The power parts on a pump's drive board shed their heat through the board into the aluminium casting above it. Something has to fill the gap, at two places of equal size.
- The casting's seat is flat, 60 x 22 mm, and 2 mm from the board when the board's screws are tight.
- Touch both faces fully, in spite of casting tolerances and solder joints, without bending the board.
- Insulate: the board carries up to 390 V, and the casting is earthed.
- The nearest screw boss begins about 17 mm from the seat's centre, across its width.
- Stay in place while the board is fitted from below.
- Day and night running, in a room of 5 to 40 °C.
- Two for each pump, 6,000 a year.

Heat must cross a 2 mm gap that current must not. A pad of filled silicone does both, and is soft enough to follow uneven faces.

It is 2.5 thick, so the board's screws squeeze it by 0.5, or 20%. A pad of exactly 2 would lose contact wherever the gap came out a little wide. The softness keeps the force on the board low.

At 62 x 24 it overhangs the 60 x 22 seat by 1 mm on every side. The seat's metal edge therefore never faces the live board directly, even if the pad is laid slightly off. Its long side still ends 12 from the centre, about 5 short of the screw boss.

The corners have a radius of 3. The outline is blanked from sheet with a simple rule die, which suits a soft material and 6,000 pieces a year. The pad is stuck to the casting, so it stays up while the board is put in from below.

The model, in build123d:

```python
"""Thermal pad."""

from build123d import *

SINK = (62, 24)
PAD_T = 2.5


def outline(points):
    """A face from corners (x, y) or (x, y, radius)."""
    face = Face(Wire.make_polygon([p[:2] for p in points]))
    for x, y, r in (p for p in points if len(p) > 2):
        face = face.fillet_2d(r, [face.vertices().sort_by_distance((x, y, 0))[0]])
    return face if face.normal_at().Z > 0 else -face


def prism(face, plane, amount, taper=0, mode=Mode.ADD):
    extrude(plane * face, amount, dir=plane.z_dir, taper=taper, mode=mode)


def oblong(x, y, w, h, r):
    return outline([(x + u * w / 2, y + v * h / 2, r) for u, v in ((-1, -1), (1, -1), (1, 1), (-1, 1))])


with BuildPart() as part:
    prism(oblong(0, 0, *SINK, 3), Plane.XY, PAD_T)

result = part.part
```
